A cable hose enters a robot's arm through a sleeve that swivels on two 6808 bearings (40 × 52 × 7 mm). This part keeps the sleeve from lifting off them. Heights are from the sleeve's lower edge, in mm.

- Sleeve: Ø52 bore. The bearings' outer rings fill it from 14 upwards, against a shoulder.
- Three M4 set screws come through the sleeve, at heights 4.5, 10.5 and 10.5. Their ends reach in to Ø50. They must not press on the bearings.
- Inside stands a fixed neck, Ø43. The bearings' inner rings are fixed too, and reach out to Ø46.
- A fixed band lies 0.7 below the sleeve.
- The part turns with the sleeve, up to about 160° each way, and bears light pulls from the hose.
- 1,000 are needed yearly.

Set screws on thin bearing rings would dent them, so the screws act on a bush below: a ring turned from 6061-T6 tube, 14 mm high, which fills the space up to the outer rings.

A waist of Ø50 runs from 2.4 to 12.6 mm. The screws stand in it. The low one almost touches the lower shoulder and the high ones the upper, 0.1 mm away each, so the sleeve can't lift. Any burr the screws raise stays below the Ø51.9 lands, and the bush still slides out.

The bore is Ø43.8, which turns 0.4 mm clear of the fixed neck. At the top a 2 mm chamfer opens it to Ø47.8. Without that, the bush's end would rub on the fixed inner ring, which reaches out to Ø46. At the waist 3.1 mm of wall remains, but only 1.8 mm between its upper corner and the chamfer, still plenty for light pulls.

The model, in FreeCAD:

```python
"""Swivel bush."""

import FreeCAD as App
import Part
from FreeCAD import Vector

SWIVEL_D = 58
THIN_D = 52
SPACER_NECK = 43
RETAINER_H, RETAINER_BORE, WAIST_D, WAIST_Z = 14, SPACER_NECK + 0.8, 50, (2.4, 12.6)


def ring(bore, outside, low, high):
    base = Vector(0, 0, low)
    return Part.makeCylinder(outside / 2, high - low, base).cut(Part.makeCylinder(bore / 2, high - low, base))


def rim(shape, d, z):
    """The circular edges of diameter d at height z."""
    return [
        e for e in shape.Edges
        if isinstance(e.Curve, Part.Circle)
        and abs(e.Curve.Radius - d / 2) < 1e-4
        and abs(e.Curve.Center.z - z) < 1e-4
    ]


outside_d = THIN_D - 0.1
bush = ring(RETAINER_BORE, outside_d, 0, RETAINER_H)
bush = bush.makeChamfer(2, rim(bush, RETAINER_BORE, RETAINER_H))
bush = bush.makeChamfer(0.3, rim(bush, RETAINER_BORE, 0) + rim(bush, outside_d, 0) + rim(bush, outside_d, RETAINER_H))
bush = bush.cut(ring(WAIST_D, SWIVEL_D, *WAIST_Z))

result = bush
Part.show(result)
```
